This shaft takes a small gear motor's torque up through a deck to a sprung drive dog, which couples to a sterile instrument set above. Heights are from the underside of the 12 mm deck.

- Motor shaft: 4 mm with a flat, reaching up to +3. The motor's mounting plate has its top at −6. The motor must come off from below without disturbing the rest.
- Ball bearing: 10 mm bore, from +3 to +8, in a 19 mm hole that is open below.
- Lip seal for a 10 mm shaft, from +9 to +12.
- Dog: 7.46 mm across, with a 2 mm cross pin at +16.8 when home. It must travel 3.5 down and 0.5 up.
- The dog's spring is 7 mm outside and starts at +4.
- A coupler lies at +21.3, and the hole above the deck is 11.5 mm.
- Torque 0.5 N m both ways, with under 0.5° of play.
- 150 a year.

Everything here lies on one axis, so I turn it from stainless 303, which machines freely and does not rust under the seal. Total length is 24.6 mm.

A 15 mm hub starts 0.5 mm above the motor's plate. An M3 set screw in its exposed part bears on the motor's flat; loosening it frees the motor. A 12 mm shoulder meets the bearing's inner ring, and the seat above is 10.01 mm for a light press, running on through the seal.

The bore is 4.02 mm for the motor and opens to 7.5 mm from +4 upward. That step is the spring's floor, and the dog slides above it.

Two opposite slots carry the cross pin through its 4 mm of travel. They are 2.03 mm wide: 0.03 mm at 4.95 mm radius is 0.35° of play. At 0.5 N m each 1.2 mm wall takes about 57 N, or 24 N/mm² under the pin.

CAD program (FreeCAD, mm):

```python
"""Output shaft, drawn with the deck's underside at z = 38. A set screw in its hub bears on the motor's flat. The dog's cross pin runs in its two slots with 0.35 degrees of play."""

import FreeCAD as App
import Part
from FreeCAD import Vector

HEAD_DECK = (38, 50)
MOTOR_PLATE_T = 3
MOTOR_SPACER = 6
DOG_D = 7.5
DOG_TRAVEL = 3.5
DOG_SPARE = 0.5
DOG_PIN_Z = 54.8
DOG_SLOT = 2.03
X, Y, Z = Vector(1, 0, 0), Vector(0, 1, 0), Vector(0, 0, 1)


def turn(profile):
    """Revolves corners (radius, along)."""
    points = [Vector(r, 0, z) for r, z in profile]
    return Part.Face(Part.makePolygon(points + points[:1])).revolve(Vector(0, 0, 0), Z, 360)


def oblong(x0, x1, z0, z1, y):
    """An upright slot's face in x and z, with full round ends."""
    radius, middle = (x1 - x0) / 2, (x0 + x1) / 2
    low_left, low_right = Vector(x0, y, z0 + radius), Vector(x1, y, z0 + radius)
    high_left, high_right = Vector(x0, y, z1 - radius), Vector(x1, y, z1 - radius)
    edges = [
        Part.Arc(low_left, Vector(middle, y, z0), low_right).toShape(),
        Part.LineSegment(low_right, high_right).toShape(),
        Part.Arc(high_right, Vector(middle, y, z1), high_left).toShape(),
        Part.LineSegment(high_left, low_left).toShape(),
    ]
    return Part.Face(Part.Wire(edges))


DECK_LOW, DECK_HIGH = HEAD_DECK
MOTOR_FACE = DECK_LOW - MOTOR_SPACER - MOTOR_PLATE_T
OUTPUT_Z, MOTOR_SET_Z, SPRING_FLOOR = (DECK_LOW - 5.5, DOG_PIN_Z + 2.3), DECK_LOW - 2.5, MOTOR_FACE + 13
DOG_SLOT_Z = (DOG_PIN_Z - DOG_TRAVEL, DOG_PIN_Z + DOG_SPARE)

(low, top), half = OUTPUT_Z, DOG_SLOT / 2
part = turn([(0, low), (7.5, low), (7.5, DECK_LOW + 2.6), (6, DECK_LOW + 2.6), (6, DECK_LOW + 3), (5.005, DECK_LOW + 3), (5.005, DECK_HIGH), (4.95, DECK_HIGH + 0.2),
             (4.95, top - 0.3), (4.65, top), (0, top)])
part = part.cut(Part.makeCylinder(4.02 / 2, top - low, Vector(0, 0, low)))
part = part.cut(Part.makeCylinder(DOG_D / 2, top - SPRING_FLOOR, Vector(0, 0, SPRING_FLOOR)))
part = part.cut(Part.makeCylinder(3 / 2, 7, Vector(7.5, 0, MOTOR_SET_Z), -X))
slot = oblong(-half, half, DOG_SLOT_Z[0] - half, DOG_SLOT_Z[1] + half, DOG_D)
part = part.cut(slot.extrude(Y * (-2 * DOG_D)))

result = part.removeSplitter()
Part.show(result)
```
